Between a motor shaft and a centrifuge rotor sits this part; it must centre the rotor every time it is refitted, and drive it at 4000 rpm with about 0.1 N m. Heights are from the motor's front face, on which a bearing boss 13.8 mm across stands 3 mm high. The shaft is 8 mm, ends at 15.5 mm and has a flat, 0.5 mm deep, over its top 10 mm. The rotor's metal bush spans 14 to 25.5 mm and has a bore that tapers at 20° included, from 12.15 mm at its lower end to 8.5. A 1.6 mm washer and an M8 cap nut, threaded 9.6 mm deep, go on top and are tightened to 3 N m. A fixed collar of 27 mm bore surrounds everything up to 13 mm. The motor stands on rubber buffers and can sway 3.5 mm before its air duct stops it. Spills can reach it. Yearly need: 20,000.

Free-cutting brass turns fast and doesn't rust. Body, cone and stud are cut in one chucking, and the reamed 8 mm bore follows from a collet on the body, so that it runs true to the cone. The body is 18 mm across, which leaves 4.5 mm to the fixed collar and 5 mm of wall for an M4 set screw on the shaft's flat. The cone starts at 12.5 mm and is 11 mm long. Its shoulder lies 1 mm below the bush, so the bush seats on the cone alone. A neck 6.2 mm across and 2.5 mm long lets the thread run out. It is the weakest section: 3 N m on M8 pulls about 3 / (0.2 × 0.008) = 1900 N, or 62 MPa over its 30 mm², which brass bears. The M8 stud above is 9 mm long and ends inside the cap nut.

CAD program (CadQuery, mm):

```python
"""Hub. Z = 0 is the shoulder under the cone, 13 mm above the motor's front face; +Z points to the rotor."""

from math import radians, tan
import cadquery as cq

STUD_D = 8
MOTOR_SHAFT = 8
HUB_D = 18
HUB_L = 9
HUB_BORE_L = 12
SET_SCREW_Z = -4.5
CONE_D, CONE_L, CONE_ANGLE, STUD_END, RELIEF_D, RELIEF_L = 12.5, 11, 10, 22.5, 6.2, 2.5  # the cone centres and drives the rotor


def cone_d(rise):
    """The hub's cone, so far above its shoulder."""
    return CONE_D - 2 * rise * tan(radians(CONE_ANGLE))


hub = (
    cq.Workplane("XZ")
    .polyline([
        (0, -HUB_L),
        (HUB_D / 2, -HUB_L),
        (HUB_D / 2, 0),
        (CONE_D / 2, 0),
        (cone_d(CONE_L) / 2, CONE_L),
        (RELIEF_D / 2, CONE_L),
        (RELIEF_D / 2, CONE_L + RELIEF_L),
        (STUD_D / 2, CONE_L + RELIEF_L),  # M8
        (STUD_D / 2, STUD_END),
        (0, STUD_END),
    ])
    .close()
    .revolve(360, (0, 0), (0, 1))
    .faces("<Z").edges().chamfer(0.5)
    .faces(">Z").edges().chamfer(0.9)
)

bore = cq.Workplane("XY", origin=(0, 0, -HUB_L))
hub = hub.cut(bore.circle(MOTOR_SHAFT / 2).extrude(HUB_BORE_L))  # reamed H7
hub = hub.cut(bore.circle(MOTOR_SHAFT / 2 - 0.1).extrude(HUB_BORE_L + 1))
hub = hub.cut(cq.Workplane("YZ", origin=(0, 0, SET_SCREW_Z)).circle(2).extrude(HUB_D))  # M4

result = hub
```
